- Fixed tube up the middle of a robot's hollow waist gearbox. It keeps a cable bundle of 26 × 22 mm off the gears, and the grease off the cables.
- Datum: underside of the base's deck, z up, on the waist axis.
- Deck: bore Ø55 from z = 0 to 18; four M5 threads in its underside on Ø67. No grease may leak down this bore.
- Input gear: bore Ø57 from z = 30 to 124.5, spinning round the tube.
- Lip seal 55 × 70 × 8 in the turret, from z = 126 to 134. It turns ±175° on the tube at up to 148°/s.
- The tube goes in from below, after the turret is on.
- 300 a year.

A lip seal rubs on the top end, so the tube needs a hard, round surface there. C45 can be hardened locally, and hollow bar saves boring out a solid. It is turned, hardened at the seal track and ground.

The outside is Ø54.97: it slides into the Ø55 deck bore, suits the seal, and leaves 1 mm a side to the spinning gear. The Ø48 bore leaves a 3.5 mm wall and passes the bundle, whose diagonal is √(26² + 22²) = 34 mm, with room to twist.

A Ø78 flange, 4 mm thick, takes the four screws from below. An O-ring groove 9 mm above the deck's underside seals the deck bore; 2 mm of wall remains under it. The tube ends 4 mm above the seal. The lip faces down to the grease, so the tube enters against it, and a 1 mm × 45° chamfer could fold the lip: it would start at Ø53, where a 55 mm seal wants Ø51. So the end has a smooth lead at 30° to the axis from Ø51, 3.4 mm long, which stops 0.6 mm short of the seal.

CAD program (build123d, mm):

```python
"""Waist sleeve. Stands still in the hollow reducer, and keeps the harness off the gears. Here z = 0 is the flange's underside, 4 mm below the deck's"""

from math import cos, dist, radians, sin, tan
from typing import NamedTuple
from build123d import *

STOCK = 3  # on cast faces that are machined
LEAD = 0.5  # lead-in chamfer of seats and spigots
PLAY = 0.03  # a spigot under its seat
CLEARANCE = {3: 3.4, 4: 4.5, 5: 5.5, 6: 6.6, 8: 9, 10: 11}
COUNTERBORE, DRILL_POINT = {4: 8, 5: 10, 6: 11}, 118


def down(z, x=0, y=0):
    return Plane((x, y, z), (1, 0, 0), (0, 0, -1))


def polar(radius, angle):
    return radius * cos(radians(angle)), radius * sin(radians(angle))


def circle_of(count, d, start=0):
    return [polar(d / 2, start + k * 360 / count) for k in range(count)]


def corners(x, y):
    return [(x, y), (-x, y), (-x, -y), (x, -y)]


class Screws(NamedTuple):
    """The screws of one joint; grip is what lies between head and thread."""

    size: int
    length: int
    grip: float
    points: list
    kind: str = "Cap screw"


class Holes(NamedTuple):
    """Like holes in one face. thread: (size, depth); sink: a counterbore's (diameter, depth); pointed: it ends in the drill's point."""

    face: Plane
    points: list
    d: float
    depth: float
    through: bool = False
    thread: tuple = ()
    sink: tuple = ()
    reamed: bool = False
    pointed: bool = False

    def places(self):
        return [self.face.location * Pos(point) for point in self.points]


class Seat(NamedTuple):
    """A bore or a round spot face, from its floor up to its mouth; spare: what stays in its middle; slope: the lead-in's angle to the axis."""

    floor: Plane
    d: float
    height: float = STOCK + 2
    lead: float = 0
    spare: float = 0
    slope: float = 45


class Flat(NamedTuple):
    """A milled face or shallow pocket."""

    floor: Plane
    length: float
    width: float
    height: float = STOCK + 4
    corner: float = 0
    lead: float = 0

    def rim(self, grow=0):
        return [(*p, self.corner + grow) for p in corners(self.length / 2 + grow, self.width / 2 + grow)]


def passing(face, screws, wall, sink=0):
    return Holes(face, screws.points, CLEARANCE[screws.size], wall, True, sink=(COUNTERBORE[screws.size], sink) if sink else ())


O_RING_GROOVE = (2.7, 1.5)
SLEEVE_SEAL = (55, 70, 8)
SLEEVE_D, SLEEVE_BORE, SLEEVE_LENGTH, SLEEVE_RING_Z = SLEEVE_SEAL[0], 48, 142, 13
SLEEVE_SCREWS = Screws(5, 12, 4, circle_of(4, 67, 45))


def machine(cuts):
    """Takes seats, flats and holes out of the part in hand."""
    for cut in cuts.values():
        tools = []
        if isinstance(cut, Seat):
            r, h, c, inner = cut.d / 2, cut.height, cut.lead, cut.spare / 2
            mouth = [(r, h - c), (r + (c + 0.1) * tan(radians(cut.slope)), h + 0.1), (inner, h + 0.1)] if c else [(r, h), (inner, h)]
            tools.append(cut.floor.location * spun([(inner, 0), (r, 0), *mouth]))
        elif isinstance(cut, Flat):
            tools.append(cut.floor.location * Solid.extrude(shape(cut.rim()), (0, 0, cut.height)))
            if cut.lead:
                mouth = Solid.extrude(shape(cut.rim(cut.lead)), (0, 0, 2 * cut.lead))
                tools.append(cut.floor.offset(cut.height - cut.lead).location * mouth.chamfer(cut.lead, None, mouth.edges().group_by(Axis.Z)[0]))
        else:
            end = cut.depth + 0.5 * cut.through
            wide, deep = cut.thread or cut.sink or (cut.d, end)
            steps = [(wide / 2, -end)] if deep >= cut.depth else [(wide / 2, -deep), (cut.d / 2, -deep), (cut.d / 2, -end)]
            hole = spun([(0, 0.5), (wide / 2, 0.5), *steps, (0, -end - cut.pointed * cut.d / 2 / tan(radians(DRILL_POINT / 2)))])
            tools += [place * hole for place in cut.places()]
        add(tools, mode=Mode.SUBTRACT)


def chamfered(points):
    """The corners of an outline; a third number chamfers that corner."""
    out = []
    for before, here, after in zip(points[-1:] + points, points, points[1:] + points[:1]):
        size = here[2] if len(here) > 2 else 0
        for other in (before, after) if size else (after,):
            share = size / dist(here[:2], other[:2])
            out.append((here[0] + (other[0] - here[0]) * share, here[1] + (other[1] - here[1]) * share))
    return out


def shape(points):
    """A face through corners; a third number rounds that corner."""
    face = Face(Wire.make_polygon([p[:2] for p in points]))
    for x, y, radius in (p for p in points if len(p) > 2 and p[2]):
        face = face.fillet_2d(radius, [face.vertices().sort_by_distance((x, y, 0))[0]])
    return face if face.normal_at().Z > 0 else -face


def spun(points):
    """A half section (r, z) swept about z; a third number rounds that corner."""
    return Solid.revolve(Plane.XZ * shape(points), 360, Axis.Z)


def turn(profile, mode=Mode.ADD):
    """Revolves a half section (r, z) in the part in hand; a third number chamfers that corner."""
    revolve(Plane.XZ * shape(chamfered(profile)), Axis.Z, mode=mode)


def band(d, bore, low, high):
    return [(bore / 2, low), (d / 2, low), (d / 2, high), (bore / 2, high)]


def spigot(d, play=PLAY):
    """The radius of what slides into a seat of that diameter."""
    return (d - play) / 2


SEAL_LEAD_D, SEAL_LEAD_SLOPE = 51, 30  # the top end enters the seal against its lip: a smooth lead, at this angle to the axis
SEAL_LEAD_Z = SLEEVE_LENGTH - (spigot(SLEEVE_D) - SEAL_LEAD_D / 2) / tan(radians(SEAL_LEAD_SLOPE))
SLEEVE_PROFILE = [(SLEEVE_BORE / 2, 0, 1), (39, 0, LEAD), (39, SLEEVE_SCREWS.grip), (spigot(SLEEVE_D), SLEEVE_SCREWS.grip), (spigot(SLEEVE_D), SEAL_LEAD_Z), (SEAL_LEAD_D / 2, SLEEVE_LENGTH), (SLEEVE_BORE / 2, SLEEVE_LENGTH, 1)]
SLEEVE_GROOVE = SLEEVE_D - 2 * O_RING_GROOVE[1], SLEEVE_RING_Z - O_RING_GROOVE[0] / 2, SLEEVE_RING_Z + O_RING_GROOVE[0] / 2
SLEEVE_CUTS = {"screw holes": passing(down(0), SLEEVE_SCREWS, SLEEVE_SCREWS.grip)}

with BuildPart() as sleeve:
    turn(SLEEVE_PROFILE)
    turn(band(SLEEVE_D + 1, *SLEEVE_GROOVE), Mode.SUBTRACT)
    machine(SLEEVE_CUTS)

result = sleeve.part
```
